- Purpose: anchors the pivot screw of a swinging link to an aluminium wall.
- Wall: 13 mm thick, with a reamed 16 mm through hole. Datum: the wall's outer face.
- Screw: ISO 7379 shoulder screw, 12 mm shoulder 20 mm long, M10 thread 16 mm long, tightened to 20 N m.
- Link: 12 mm wide. With its bush flanges and side play it takes 14.5 mm of the shoulder. The inner flange, 20 mm across, must run on a hard face 5.5 mm outside the datum.
- Load across the screw at the middle of the link: 170 N while it swings through 10.5 degrees, up to 650 N at the ends of the swing.
- The screw's axis must not shift when it is tightened or replaced.
- Inside the wall, 3 mm of screw end may show.
- Dry, with abrasive grit. Two per tool, 100 a year.

Tightening decides the material. 20 N m on an M10 makes about 10 kN, and the shoulder bears on a ring of only 26 mm²: 380 MPa. An aluminium wall would yield, so the seat is turned from 42CrMo4 and blackened.

Its body is 16.04 mm across and 13 long, pressed into the 16 mm hole with retaining compound, since the screw's whole 20 N m of tightening must not turn it. A 19 mm flange, 5.5 thick, rests on the wall and offers a running face to all but the rim of the bush's flange.

The link takes 14.5 mm of the 20 mm shoulder. The other 5.5 mm enters a pilot bore of 12.02 mm, which centres the screw; a thread alone would let it sit off its axis. Below the pilot, 13 mm of M10 thread remain, 1.3 times the diameter. The preload passes from shoulder to thread within the steel and never through the wall.

CAD program (build123d, mm):

```python
"""Wall seat. The origin is on the face that the link's bush runs on, 5.5 mm outside the wall's outer face; z points away from the wall."""

from build123d import *

LEAD, EDGE = 0.5, 0.3  # lead-in chamfers
PIVOT_D = 12
BUSH_FLANGE = 1
END_FLOAT = 0.25
FLOAT_GAP = BUSH_FLANGE + END_FLOAT
SEAT_D, SEAT_PRESS, SEAT_FLANGE_D, SEAT_PILOT, SEAT_THREAD = 16, 0.04, 19, PIVOT_D + 0.02, 10
LOWER_SHOULDER = 20
CAGE_HALF = 73
WALL_T = 13
HOUSING_HALF = 68
LOWER_W = 12
SEAT_PROUD = 0.5
LOWER_FACE = CAGE_HALF + SEAT_PROUD
LOWER_PILOT = LOWER_SHOULDER - LOWER_W - 2 * FLOAT_GAP
WALL_SEAT = [(SEAT_FLANGE_D, LOWER_FACE - HOUSING_HALF, EDGE), (SEAT_D + SEAT_PRESS, WALL_T, LEAD)]


def sketch(outline, plane=Plane.XY):
    """The outline on that plane, with its corners rounded."""
    points = [corner[:2] for corner in outline]
    clockwise = sum(a[0] * b[1] - b[0] * a[1] for a, b in zip(points, points[1:] + points[:1])) < 0
    with BuildSketch(plane) as face:
        Polygon(*(points[::-1] if clockwise else points), align=None)
        for u, v, *radius in outline:
            if radius and radius[0]:
                fillet(face.vertices().sort_by_distance((u, v, 0))[0], radius[0])
    return face.sketch


def contour(steps, top=0, bore=False):
    """The points (radius, z) along a stepped shaft or bore; every edge that stands out has its step's lead-in."""
    points, way, z = [], -1 if bore else 1, top
    for k, (d, length, lead) in enumerate(steps):
        first = lead and (k == 0 or way * (d - steps[k - 1][0]) > 0)
        last = lead and (k == len(steps) - 1 or way * (d - steps[k + 1][0]) > 0)
        points += [(d / 2 - way * lead, z), (d / 2, z - lead)] if first else [(d / 2, z)]
        z -= length
        points += [(d / 2, z + lead), (d / 2 - way * lead, z)] if last else [(d / 2, z)]
    return points


def half_section(points, plane=Plane.XZ):
    """What lies between a contour and its axis."""
    return sketch([(0, points[0][1]), *points, (0, points[-1][1])], plane)


def ring(steps, bore, top=0):
    """A turned ring whose top face lies at that height."""
    with BuildPart() as body:
        revolve(half_section(contour(steps, top)), Axis.Z)
        revolve(half_section(contour(bore, top, bore=True)), Axis.Z, mode=Mode.SUBTRACT)
    return body.part


steps = WALL_SEAT
pilot = LOWER_PILOT

result = ring(steps, [(SEAT_PILOT, pilot, EDGE), (SEAT_THREAD, steps[0][1] + steps[1][1] - pilot, 0)])
```
